One pinion opens and closes both jaws of a gripper. It works between two parallel racks, module 2 and 20 degrees, whose pitch lines lie 30 mm either side of its axis.

Measure from the gearbox's mounting face. The output shaft is 24 mm in diameter up to 5 mm, then 16 mm up to 47.5. It has a 5 mm key from 20 to 45, 2 mm proud, and an M5 thread in its end. The racks lie from 28 to 48. Between 3 and 15 the shaft passes a 40 mm hole in the frame.

Peak torque is 36 N m, reversing at every pack, at up to 600 deg/s. The teeth are open to dust and get only a little grease. It must sit on the shaft without play along it. We need 300 a year.

A pitch radius of 30 mm at module 2 means 30 teeth. They are 20 mm wide, from 28 to 48, the full height of the racks.

Each rack takes half the torque: 36 / 0.03 / 2 = 600 N. The two forces are equal and opposite, so the shaft sees torque and hardly any side load. Tooth bending is only some 40 MPa. Dust and scant grease decide the material instead: 16MnCr5, hobbed, case-hardened and ground.

A 30 mm hub reaches back to the shaft's shoulder at 5 mm and clears the frame's hole by 5 mm all round. The front face stands 0.5 mm beyond the shaft's end, so a washer under an M5 screw presses on the pinion and not on the shaft. That clamps it against the shoulder without play.

The keyway runs right through. The key's 20 mm of straight flank bears 36 / 0.008 = 4,500 N on 2 mm of height, or 112 MPa, which the hardened bore takes.

The part in CadQuery (millimetres):

```python
"""Jaw pinion."""

import math
import cadquery as cq

LEAD = 0.5  # lead-in chamfer of turned edges and bores
KEY = (5, 3, 2.3)  # DIN 6885: width, depth in the shaft, depth in the hub
BACKLASH = 0.05  # of a module, off each wheel's teeth

# keyed, and drawn against its shaft's shoulder by an end screw
module, teeth = 2, 30
start, end = 28, 48
bore = 16
hub_radius, hub_start = 15, 5


def polar(radius, angle):
    return (radius * math.cos(math.radians(angle)), radius * math.sin(math.radians(angle)))


def flank(module, teeth):
    """Radius and half angle of an involute tooth of 20 degrees, from its root to its tip."""
    pitch, angle = module * teeth / 2, math.radians(20)
    base, root, tip = pitch * math.cos(angle), pitch - 1.25 * module, pitch + module
    points = []
    for radius in (root, base, (2 * base + tip) / 3, tip):
        roll = math.acos(min(base / radius, 1))
        points.append((radius, math.degrees((math.pi / 2 - BACKLASH) / teeth + math.tan(angle) - angle - math.tan(roll) + roll)))
    return points


def toothed(plane, module, teeth):
    side = flank(module, teeth)
    for k in range(teeth):
        middle = 360 * k / teeth
        rise, fall = ([polar(r, middle + sign * half) for r, half in side] for sign in (-1, 1))
        plane = plane.lineTo(*rise[0]) if k else plane.moveTo(*rise[0])
        plane = (
            plane.lineTo(*rise[1])
            .threePointArc(rise[2], rise[3])
            .threePointArc(polar(side[-1][0], middle), fall[3])
            .threePointArc(fall[2], fall[1])
            .lineTo(*fall[0])
        )
    return plane.close()


tip_radius = module * (teeth / 2 + 1)
blank = cq.Workplane("XY", origin=(0, 0, start)).circle(tip_radius).extrude(end - start).edges("%CIRCLE").chamfer(LEAD)
wheel = toothed(cq.Workplane("XY", origin=(0, 0, start)), module, teeth).extrude(end - start).intersect(blank)

hub = (
    cq.Workplane("XY", origin=(0, 0, hub_start))
    .circle(hub_radius)
    .extrude(start - hub_start)
    .faces("<Z")
    .edges()
    .chamfer(LEAD)
)
wheel = wheel.union(hub)

wheel = wheel.cut(cq.Workplane("XY").circle(bore / 2).extrude(end + 1))
wheel = (
    wheel.edges(cq.selectors.BoxSelector((-bore / 2 - 1, -bore / 2 - 1, 0), (bore / 2 + 1, bore / 2 + 1, end + 1), boundingbox=True))
    .edges("%CIRCLE")
    .chamfer(LEAD)
)

width, _, depth = KEY
keyway = cq.Workplane("XY").box(bore / 2 + depth, width, end, centered=(False, True, False))
result = wheel.cut(keyway)
```
